A fast robot sorts light, flat pieces into a tray, and two such trays lie on its table. We'll need 120 a year.

Each tray takes six pieces, 12 mm thick: two discs of 58, two triangles with sides of 59, a hexagon of 43 across flats and a square of 46. All corners are rounded to 7 mm. The robot sets them down from above with a 15 mm suction cup and may be out by a degree or so in turn. The top of a piece must stay above the tray, so that the cup can take it again. The tray lies loose on a flat mat of 328 x 248, whose rim should show all round. People handle it and wipe it clean. The shapes may change with the customer.

Shapes that change with the customer and only 120 trays a year speak against a mould, so the nests are milled. I start from cast acrylic sheet of the finished 12 mm thickness, coloured through, which leaves only outline and nests to cut.

The tray is 300 x 220, so 14 mm of the mat shows on every side. The nests stand in two rows of three, 95 mm apart along the tray and 100 across. Each is about 1 mm larger than its piece on every side. One degree at a triangle's corner is about half a millimetre, so a slightly turned piece still drops in. The 6 mm corners suit an end mill and clear the pieces' own corners. At 7 mm deep, a nest leaves 5 mm of floor and lets the piece stand 5 mm proud for the cup.

The model, in build123d:

```python
"""Tray. Six nests of different shapes, into which the robot sorts and turns its pieces."""

from build123d import *

TRAY_L, TRAY_W, TRAY_T, TRAY_CORNER = 300, 220, 12, 5
NEST_PITCH, NEST_DEPTH, NEST_CORNER = (95, 100), 7, 6
NESTS = [(-1, -1, 0, 30), (0, -1, 6, 26), (1, -1, 3, 36), (-1, 1, 4, 34), (0, 1, 3, 36), (1, 1, 0, 30)]  # column, row, corners, radius

with BuildPart() as tray:
    with BuildSketch():
        RectangleRounded(TRAY_L, TRAY_W, TRAY_CORNER)
    extrude(amount=TRAY_T)
    with BuildSketch(Plane.XY.offset(TRAY_T)) as nests:
        for column, row, sides, radius in NESTS:
            with Locations((column * NEST_PITCH[0], row * NEST_PITCH[1] / 2)):
                if sides:
                    RegularPolygon(radius, sides, rotation=45 if sides == 4 else 90)
                    fillet(nests.vertices(Select.LAST), NEST_CORNER)
                else:
                    Circle(radius)
    extrude(amount=-NEST_DEPTH, mode=Mode.SUBTRACT)

result = tray.part
```
